- Lower deck of a quadcopter hub. It ties four arms together, carries the battery and distributes its power. 50,000 a year.
- Datum: plate centre, upper face; y points forward. The arms lie at 45°, 135°, 225° and 315°.
- Each arm stands on two posts, 51.3 to 59.7 mm out. Their M2.5 threads are 55.5 mm out, 10.5 mm either side of the arm's centreline. Controller leads come in between the posts, in a 13 mm gap.
- Each arm pulls outward with up to 73 N. Everything the builder adds counts as 9.1 N down at the centre.
- The battery, 110 x 35 x 25 mm, lies along y under a 20 mm strap running across it. Its lead is soldered on at the −x side.
- A camera 25 mm wide sits ahead of the arms on a 20 mm strap; the rear needs the same place.
- Supply: 11.1 V, 12 A to each arm.
- The ground is 15 mm below the datum. Keep 8 mm clear, including 2.5 mm screw heads.
- Used outdoors, on damp grass.

Carrying 48 A and tying the arms together are both jobs for a circuit board, so the plate is 1.6 mm FR4, drilled and routed, with its copper etched on the same line. At the centre, 9.1 × 78 / 4 = 177 N mm on 83 mm of board gives 5 MPa; an arm's pull averages 73 / (30 × 1.6) = 1.5 MPa between the windows. Below the screw heads 10.9 mm stays free.

The body is an octagon that ends 61.3 mm out along each arm, just past the posts. Tabs 56.5 mm wide run to 90 mm front and rear. Their slots leave 29.6 mm between them for the camera, and are 30 mm long for its strap.

The battery strap passes through side windows 32.5 x 12 mm. The one on the −x side is centred 46 mm out, against 41.5 mm opposite, which leaves room to solder the battery lead inside it. Screw holes are 2.9 mm, for 0.2 mm of play all round.

The part in CadQuery (millimetres):

```python
"""Bottom plate. The origin is at the centre of its lower face, 1.6 mm below the brief's datum; z points up."""

import math
import cadquery as cq

RED_ARMS, WHITE_ARMS = (45, 225), (135, 315)
ARM_ANGLES = sorted(RED_ARMS + WHITE_ARMS)
PLATE_T = 1.6
PLATE_REACH = 61.3  # the plate ends here along each arm
SCREW_HOLE_D = 2.9  # ISO 273 medium: 0.2 of play each way takes up 0.1 in the moulding and 0.1 in the board
OUTER_X = 55.5
POST_PITCH = 21
LOWER_FIXINGS = [(OUTER_X, side * POST_PITCH / 2) for side in (1, -1)]
TAB_Y, TAB_W, TAB_CHAMFER, TAB_CORNER_R, TAB_ROOT_R = 90, 56.5, 4.7, 1.5, 8
BATTERY_SIDE_X, BATTERY_SIDE_R = -60, 23
PLAIN_SIDE_X, PLAIN_SIDE_R = 58, 6
TAB_SLOT_Y, TAB_SLOT_PITCH, TAB_SLOT_L, TAB_SLOT_W = 69.7, 34, 30, 4.4
PORT_L, PORT_W, PORT_R, TAB_PORT_Y = 32.5, 12, 2, 45.7
BATTERY_PORT_X, PLAIN_PORT_X = -46, 41.5
MID_SLOT_L, SIDE_SLOT_L, MID_SLOT_W, MID_SLOT_PITCH = 39, 28.5, 3.6, 9.2
LEAD_PORT_X, LEAD_PORT_L, LEAD_PORT_W, LEAD_PORT_R = 49.5, 13.3, 10.6, 1.5


def turned(points, angles=ARM_ANGLES):
    """Points (x, y) turned about the origin by each angle: the places of an arm's points on the plate."""
    turns = [(math.cos(math.radians(a)), math.sin(math.radians(a))) for a in angles]
    return [(x * c - y * s, x * s + y * c) for c, s in turns for x, y in points]


def rounded(corners):
    """A plate from corners (x, y, radius)."""
    body = cq.Workplane("XY").polyline([c[:2] for c in corners]).close().extrude(PLATE_T)
    for x, y, radius in corners:
        body = body.edges(cq.selectors.NearestToPointSelector((x, y, PLATE_T / 2))).fillet(radius)
    return body


def bottom_outline():
    """An octagon with two tabs; the battery's side has the large corners."""
    diagonal, tab = PLATE_REACH * math.sqrt(2), TAB_W / 2
    tab_side = [(tab, diagonal - tab, TAB_ROOT_R), (tab, TAB_Y - TAB_CHAMFER, TAB_CORNER_R), (tab - TAB_CHAMFER, TAB_Y, TAB_CORNER_R)]
    half = [(PLAIN_SIDE_X, diagonal - PLAIN_SIDE_X, PLAIN_SIDE_R), *tab_side,
            *[(-x, y, r) for x, y, r in tab_side[::-1]], (BATTERY_SIDE_X, diagonal + BATTERY_SIDE_X, BATTERY_SIDE_R)]
    return rounded(half + [(x, -y, r) for x, y, r in half[::-1]])


tab_ports = (
    cq.Workplane("XY")
    .pushPoints([(0, TAB_PORT_Y), (0, -TAB_PORT_Y)])
    .rect(PORT_L, PORT_W)
    .extrude(PLATE_T)
    .edges("|Z")
    .fillet(PORT_R)
)
side_ports = (
    cq.Workplane("XY")
    .pushPoints([(BATTERY_PORT_X, 0), (PLAIN_PORT_X, 0)])
    .rect(PORT_W, PORT_L)
    .extrude(PLATE_T)
    .edges("|Z")
    .fillet(PORT_R)
)
# a port for the leads at each arm
lead_ports = (
    cq.Workplane("XY")
    .polarArray(LEAD_PORT_X, ARM_ANGLES[0], 360, 4)
    .rect(LEAD_PORT_L, LEAD_PORT_W)
    .extrude(PLATE_T)
    .edges("|Z")
    .fillet(LEAD_PORT_R)
)

plate = bottom_outline().cut(tab_ports).cut(side_ports).cut(lead_ports)

# strap slots, then the screw holes
plate = (
    plate.faces(">Z")
    .workplane(origin=(0, 0, 0))
    .rarray(TAB_SLOT_PITCH, 2 * TAB_SLOT_Y, 2, 2)
    .slot2D(TAB_SLOT_L, TAB_SLOT_W, 90)
    .cutThruAll()
    .pushPoints([(0, 0)])
    .slot2D(MID_SLOT_L, MID_SLOT_W, 90)
    .cutThruAll()
    .pushPoints([(MID_SLOT_PITCH, 0), (-MID_SLOT_PITCH, 0)])
    .slot2D(SIDE_SLOT_L, MID_SLOT_W, 90)
    .cutThruAll()
    .pushPoints(turned(LOWER_FIXINGS))
    .hole(SCREW_HOLE_D)
)

result = plate
```
